- The outer wall of a small motor's turning bell. It holds the magnets against spinning and closes their magnetic circuit.
- Heights in mm from the motor's base face.
- Twelve magnets, 0.08 g each, are glued inside from 3.9 to 9.9; their backs lie on a 12.76 mm circle, their centres of mass at about 6 mm radius.
- The aluminium cap has a 12.85 mm spigot that enters from above and wants 0.05 mm of interference, plus glue. Its shoulder, 14.4 mm across, sits at 10.6.
- The fixed base ends at 3.5.
- A fixed guard surrounds the bell at 16.86 mm diameter.
- Top speed 56,600 rpm. Dry air.
- 1,200 a year.

Closing the magnetic circuit calls for a mild steel. A free-cutting grade lets the ring be bored, turned and parted off in one chucking, which keeps bore and outside concentric and leaves less to balance.

The bore is 12.8 mm: 0.05 mm tight on the spigot, with 0.02 mm all round for the magnets' glue. A 0.2 mm chamfer at the top leads the spigot in. The outside is 14.4 mm, flush with the cap, and stays 1.2 mm from the guard. The ring is 6.7 mm high, from the cap's shoulder to the magnets' lower ends, 0.4 mm above the base.

At 5,930 rad/s each magnet pushes out with 0.00008 x 0.006 x 5,930² = 17 N. The 0.8 mm wall carries that as 12 x 17 / (2π x 0.8 x 6.7) = 6 MPa; its own spin adds about 13 MPa. The press fit strains the top edge by up to 0.05 / 12.8 = 0.4%, which is past the steel's elastic limit, and is to be tested.

The model, in CadQuery:

```python
"""Rotor ring. z = 0 is its lower end, 3.9 mm above the motor's base face."""

import cadquery as cq

MOTOR_D = 14.4
RING_ID = 12.8
RING_H = 6.7
EDGE = 0.2


ring = (
    cq.Workplane("XY")
    .circle(MOTOR_D / 2)
    .circle(RING_ID / 2)
    .extrude(RING_H)
    .faces(">Z")
    .edges(cq.selectors.RadiusNthSelector(0))
    .chamfer(EDGE)
)

result = ring
```
